Inside a moving display figure, a spine runs forward from the top of an upright mast and carries everything ahead of it. Please design the strut that supports it.

The datum is the corner where the mast's front face meets the spine's underside. The mast is 60 mm square tube, the spine 40 mm square tube with a 3 mm wall, both centred on the same vertical plane. A flange closes the room 321 mm below the datum. Another upright hangs from the spine, its rear face 327 mm ahead of the datum.

Weight and gusts ahead of the mast bring at most 800 N m: neck and head 290, drives and front frame 150, wings 100, the rest gusts with a margin. Assume the corner itself carries none of it. The load pulses with every movement. It is dry inside, apart from some seepage. We need 12 a year.

A straight strut at 45° uses the nearly square space best. Its axis meets mast and spine 265 mm from the corner, so it works on an arm of 265/√2 = 187 mm. The force is 800 / 0.187 = 4.3 kN.

I take 40 × 40 × 3 tube, the same section as the spine. On about 430 mm² that is 10 MPa, so plain S235 is enough, even for a pulsing load. The tube's sides lie flush with the spine's and leave 10 mm of mast face on each side for a fillet weld.

Both ends are sawn at 45°, and each footprint is 57 mm long. They end 28 mm above the flange and 34 mm behind the hanging upright, so a torch still reaches all round. A longer strut would lower a force that is already small and close those gaps.

The length is 374.7 mm on the axis. There are no holes.

The model, in FreeCAD:

```python
"""Brace. The origin is where its axis meets the mast's front face, 265 mm below the datum; x runs along the axis to the spine, z toward the corner."""

import math
import FreeCAD as App
import Part
from FreeCAD import Vector

MAST, BEAM = (60, 3), (40, 3)  # square tubes: side, wall
SPINE_Z, BRACE_Z = 1655, 1370
SPINE_LOW = SPINE_Z - BEAM[0] / 2
BRACE_X = -MAST[0] / 2 - (SPINE_LOW - BRACE_Z)

start, end = Vector(-MAST[0] / 2, 0, BRACE_Z), Vector(BRACE_X, 0, SPINE_LOW)
side, wall = BEAM
length = math.floor((end - start).Length * 10 + 0.01) / 10


def rounded_bar(width, radius):
    """A square bar along x with rounded corners, longer than the brace at both ends."""
    long = length + 2 * side
    bar = Part.makeBox(long, width, width, Vector(-side, -width / 2, -width / 2))
    return bar.makeFillet(radius, [e for e in bar.Edges if abs(e.Length - long) < 0.001])


tube = rounded_bar(side, 1.5 * wall).cut(rounded_bar(side - 2 * wall, 0.5 * wall))

# both ends are cut at 45 degrees, to lie on the mast and under the spine
outline = Part.makePolygon([
    Vector(-side, -side, -side),
    Vector(length + side, -side, -side),
    Vector(length - side, -side, side),
    Vector(side, -side, side),
    Vector(-side, -side, -side),
])
piece = tube.common(Part.Face(outline).extrude(Vector(0, 2 * side, 0)))

result = piece
Part.show(result)
```
